This bracket carries the lower end of a control grip. Measure y from the post's face, z downward from the bracket's upper face, x across.

- Post: two M4 screws at x = ±6.5, z = 17; two 3 mm dowels at x = ±7.5, z = 4.5, entering 5 mm.
- A 10 mm stick at y = 66 rocks ±0.64 degrees sideways on a 4 mm pin along y at z = 16.
- The grip's end hangs 1.9 mm above the upper face. A microswitch, 12.8 × 5.8 × 6.5 mm, has its plunger at y = 52, standing 1.5 mm above that face. It is held by two M2 screws along x, at y = 45.15 and 51.65, z = 5.7.
- Wires come from the post at z = 9 and from the grip at y = 32, each in a 5.5 mm liner.
- A flat lid closes the underside at z = 23, with M3 screws at (0, 7) and (9, 79).
- Load: 60 N at the stick, up or down. Sweat gets in; the exoskeleton's forearm, which carries the post and lies along x, tilts up and down.
- One a year.

Switch, hinge and post must line up within tenths, so the bracket is milled from one 6061-T6 block, 34 × 85 × 23 mm, from both faces.

The 60 N makes 60 × 66 = 4.0 N m at the root. Pushed down, the bracket heels on its lower edge, 6 mm from the screws: 330 N each, which M4 threads 11.5 mm deep hold. The dowels keep it square.

A pocket 31 mm wide opens downward for the wiring. A 6 mm window through its floor takes the 5.8 mm switch. The M2 screws enter through 4.2 mm access holes in one side and thread into the other.

The stick's hole is 10.5 mm. Rocking shifts the stick by 16 × tan 0.64° = 0.18 mm at the upper face, within the 0.25 mm of clearance. The pin presses in from the free end.

Liners fit 5.6 mm holes. A notch of 6 × 2 mm in each side wall, at the lid, drains the pocket whichever way the arm tilts.

The part in CadQuery (millimetres):

```python
"""Bottom arm: the bracket, its Z pointing down in use. A notch in each side, at the lid, drains its pocket whichever way the forearm tilts"""

import cadquery as cq

LEAD_IN = 0.4
DOWEL_PRESS = 0.03
POST = 25
ARM_W, ARM_L, ARM_H, STICK_Y = 34, 85, 23, 66
ARM_SCREWS, ARM_WIRE_Z, WIRE_HOLE = [(-6.5, 17), (6.5, 17)], 9, 5.6
ARM_DOWELS, ARM_DOWEL = [(-7.5, 4.5), (7.5, 4.5)], (3, 30)  # through the post: they keep the arm's stop face square to the grip
COVER_SCREWS = [(0, 7), (9, 79)]
ARM_THREAD = 11.5
COVER_THREAD = 7
SWITCH_ACCESS = 4.2
POCKET_W, POCKET_Y, POCKET_FLOOR, POCKET_R = 31, (12, 56.8), 12, 3
CHANNEL_W, CHANNEL_FLOOR, WINDOW_Y, WINDOW_R = 6, 6, 40, 2
DRAIN_Y = (42, 48)
DRAIN_DEPTH = 2
LEAD_Y = 32
STICK_PIN_D = 4
HINGE_Z = 16
STICK_HOLE = 10.5
SWITCH = (12.8, 5.8, 6.5)
SWITCH_HOLES = 6.5
SWITCH_HOLE_Z = 1.5
PLUNGER_X = 3.6
PLUNGER_OUT = 2.2
SWITCH_GAP = 0.4
LIFT_SWITCH_Y = 52
SWITCH_PRESS = 1.5
PITCH = {2: 0.4, 3: 0.5, 4: 0.7, 5: 0.8, 6: 1, 8: 1.25, 10: 1.5}


def tap(mouths, size, depth):
    """A blind thread, with its pilot three pitches deeper."""
    return mouths.cboreHole(size - PITCH[size], size, depth, depth + 3 * PITCH[size])


def rounded(width, y0, y1, r, floor):
    return (
        cq.Workplane("XY")
        .box(width, y1 - y0, ARM_H, centered=(True, False, False))
        .edges("|Z")
        .fillet(r)
        .translate((0, y0, floor))
    )


GRIP_TRAVEL = SWITCH_GAP + SWITCH_PRESS
DOWEL_DEPTH = ARM_DOWEL[1] - POST + 0.5
LIFT_SWITCH_Z = SWITCH[2] + PLUNGER_OUT + SWITCH_GAP - GRIP_TRAVEL
LIFT_SWITCH_SCREWS = [(LIFT_SWITCH_Y - PLUNGER_X + s * SWITCH_HOLES / 2, LIFT_SWITCH_Z - SWITCH_HOLE_Z) for s in (-1, 1)]


def handle_arm():
    """The block with its pocket, wire channel and switch window, and the holes for the post's wires, the screws and the dowels"""
    arm = (
        cq.Workplane("XY")
        .box(ARM_W, ARM_L, ARM_H, centered=(True, False, False))
        .edges("|Z and >Y")
        .fillet(3)
        .cut(rounded(POCKET_W, *POCKET_Y, POCKET_R, POCKET_FLOOR))
        .cut(rounded(CHANNEL_W, *POCKET_Y, WINDOW_R, CHANNEL_FLOOR))
        .cut(rounded(CHANNEL_W, WINDOW_Y, POCKET_Y[1], WINDOW_R, 0))
    )
    arm = arm.faces("<Y").workplane(origin=(0, 0, ARM_WIRE_Z)).hole(WIRE_HOLE, POCKET_Y[0] + 2)
    arm = tap(arm.faces("<Y").workplane(origin=(0, 0, 0)).pushPoints(ARM_SCREWS), 4, ARM_THREAD)
    arm = (
        arm.faces("<Y")
        .workplane(origin=(0, 0, 0))
        .pushPoints(ARM_DOWELS)
        .hole(ARM_DOWEL[0] - DOWEL_PRESS, DOWEL_DEPTH)
    )
    arm = tap(arm.faces(">Z").workplane(origin=(0, 0, ARM_H)).pushPoints(COVER_SCREWS), 3, COVER_THREAD)
    switch_screws = cq.Workplane("YZ").pushPoints(LIFT_SWITCH_SCREWS)
    arm = arm.cut(switch_screws.circle(SWITCH_ACCESS / 2).extrude(ARM_W / 2))
    return arm.cut(switch_screws.circle(2 / 2).extrude(-ARM_W / 2))  # M2


def arm_drain():
    return (
        cq.Workplane("XY")
        .box(ARM_W + 8, DRAIN_Y[1] - DRAIN_Y[0], DRAIN_DEPTH, centered=(True, False, False))
        .translate((0, DRAIN_Y[0], ARM_H - DRAIN_DEPTH))
    )


result = (
    handle_arm()
    .cut(arm_drain())
    .faces("<Z")
    .workplane(origin=(0, LEAD_Y, 0))
    .cskHole(WIRE_HOLE, WIRE_HOLE + 2 * LEAD_IN, 90, depth=CHANNEL_FLOOR)
    .faces("<Z")
    .workplane(origin=(0, STICK_Y, 0))
    .cskHole(STICK_HOLE, STICK_HOLE + 2 * LEAD_IN, 90)
    .faces(">Y")
    .workplane(origin=(0, ARM_L, HINGE_Z))
    .hole(STICK_PIN_D - DOWEL_PRESS, ARM_L - POCKET_Y[1] + 1)
)
```
